Datum: the cart's centre line and the floor, in mm.

- Closes the service opening in a column's rear skin (168 × 640, centred at height 580) and carries the fittings there. Mains parts sit behind it, so it must resist flame.
- Outline follows the column: 260 wide, spreading at the foot with R80 about (±210, 316); the bumper's top is at 230.5.
- M5 threads in the frame at ±94, heights 300, 590 and 880. On each stands a spacer 8 across and 12 long; the panel's inner face is 8 from the frame.
- Fittings with 10 of thread and a 4 nut: M24 at (-40, 395), M16 at (-60, 735), M22 at (-60, 790).
- Mains inlet, 28.5 × 32, at (55, 395), M3 screws 36 apart.
- 80 fan at (0, 680), holes at 71.5 pitch; air must also enter low down.
- Cord hanger at (0, 858), two screws 52 apart.
- Load: 220 N push. 100 a year.

The fittings and the frame want different thicknesses. A 10 mm thread with a 4 mm nut leaves at most 6 mm for the panel, while the frame screws need depth for countersinks and spacer seats. So I take 12 mm flame-retardant ABS plate and pocket it to a 5 mm floor over the whole 168 × 640 opening. The full-thickness rim stays round it.

Six seats, 8 mm across and 4 mm deep, take the ends of the 12 mm spacers and set the 8 mm gap. The M5 screws then clamp panel to frame and leave the skin between them free.

Ignoring the cut-outs, a 220 N push sinks the floor about 2 mm. Five slots of 58 × 5 mm serve the fan and five more at height 305 let air in. The concave R80 corners follow the column's foot.

At 100 a year the router cuts everything from plate without a mould: vents from outside, pocket and outline from inside.

The part in CadQuery (millimetres):

```python
"""Rear panel, laid flat: x runs across from the cart's centre line, to the right as seen from outside, y is the height over the floor, and z = 0 is the outer face."""

import math
import cadquery as cq

SIDES = (-1, 1)
CLEAR = {2: 2.4, 2.5: 2.9, 3: 3.4, 4: 4.5, 5: 5.5, 6: 6.6, 8: 9, 10: 11, 12: 13.5}
SUNK_HEAD = 2.24  # ISO 10642 head over thread diameter
COVER_WALL = 4
DECK_FOOT = 232
GASKET_SEAT = 1.5
DECK_TOP, BUMPER_TOP = DECK_FOOT + COVER_WALL, DECK_FOOT - GASKET_SEAT
COLUMN_HALF = 130
COLUMN_SWEEP_R = 80
REAR_DOOR = (168, 640, 580)
OPENING_R = 8
PANEL_THICK, PANEL_FLOOR, PANEL_FOOT_HALF, PANEL_TOP = 12, 5, 196, 907
PANEL_SCREWS, PANEL_SPACER, SPACER_SEAT = (300, 590, 880), (5.3, 8), 4
INLET, HANGER = (55, 395), (0, 858)  # across, height
UMBILICAL, POWER_BUTTON, STOP_BUTTON, FAN = (-40, 395), (-60, 735), (-60, 790), (0, 680)  # the emergency stop stands beside the cord's coil, in sight and reach through the cart's looped handle above
INLET_CUT = (28.5, 32, 3.5)
INLET_SCREWS = 36
PANEL_THREADS = {UMBILICAL: (24, 1), POWER_BUTTON: (16, 1), STOP_BUTTON: (22, 1)}
FAN_PITCH = 71.5
VENT = (58, 5)
VENT_PITCH = 10
VENT_LOW = 305
HANGER_SCREWS = 52
SPINE_HALF = 88
PLATE = 12
RIB_Y = SPINE_HALF + PLATE / 2


def opening(wide, high, points, radius=OPENING_R, z=0):
    return (
        cq.Workplane("XY", origin=(0, 0, z))
        .pushPoints(points)
        .rect(wide, high)
        .extrude(-PANEL_THICK)
        .edges("|Z")
        .fillet(radius)
    )


def panel_screws():
    return [(side * RIB_Y, z) for z in PANEL_SCREWS for side in SIDES]


def panel_outline():
    centre = (COLUMN_HALF + COLUMN_SWEEP_R, DECK_TOP + COLUMN_SWEEP_R)
    sweep_foot = centre[1] - math.sqrt(COLUMN_SWEEP_R**2 - (centre[0] - PANEL_FOOT_HALF) ** 2)
    diagonal = COLUMN_SWEEP_R * math.sqrt(0.5)
    return (
        cq.Workplane("XY")
        .moveTo(0, BUMPER_TOP + 0.5)
        .lineTo(PANEL_FOOT_HALF, BUMPER_TOP + 0.5)
        .lineTo(PANEL_FOOT_HALF, sweep_foot)
        .threePointArc((centre[0] - diagonal, centre[1] - diagonal), (COLUMN_HALF, centre[1]))
        .lineTo(COLUMN_HALF, PANEL_TOP)
        .lineTo(0, PANEL_TOP)
        .mirrorY()
    )


panel = panel_outline().extrude(-PANEL_THICK)
panel = panel.cut(opening(*REAR_DOOR[:2], [(0, REAR_DOOR[2])], z=-PANEL_FLOOR))

# Vents before the fan and low down, and the inlet's cut-out.
vents = [(FAN[0], z + row * VENT_PITCH) for z in (FAN[1], VENT_LOW) for row in range(-2, 3)]
panel = panel.cut(opening(*VENT, vents, VENT[1] / 2 - 0.4))
panel = panel.cut(opening(*INLET_CUT[:2], [INLET], INLET_CUT[2]))

spacer_seats = (
    cq.Workplane("XY", origin=(0, 0, -PANEL_THICK))
    .pushPoints(panel_screws())
    .circle(PANEL_SPACER[1] / 2)
    .extrude(SPACER_SEAT)
)
panel = panel.cut(spacer_seats)

# Into the frame, the fan and the cord hanger.
fan_screws = [(FAN[0] + i * FAN_PITCH / 2, FAN[1] + j * FAN_PITCH / 2) for i in SIDES for j in SIDES]
hanger_screws = [(HANGER[0] + side * HANGER_SCREWS / 2, HANGER[1]) for side in SIDES]
panel = (
    cq.Workplane("XY")
    .newObject([panel.val()])
    .pushPoints(panel_screws())
    .cskHole(CLEAR[5], SUNK_HEAD * 5, 90)
    .pushPoints(fan_screws)
    .cskHole(CLEAR[4], SUNK_HEAD * 4, 90)
    .pushPoints(hanger_screws)
    .hole(4)
)

for at, (size, _) in PANEL_THREADS.items():
    panel = panel.pushPoints([at]).hole(size + 0.5)
panel = panel.pushPoints([(INLET[0] + side * INLET_SCREWS / 2, INLET[1]) for side in SIDES]).hole(CLEAR[3])

result = panel
```
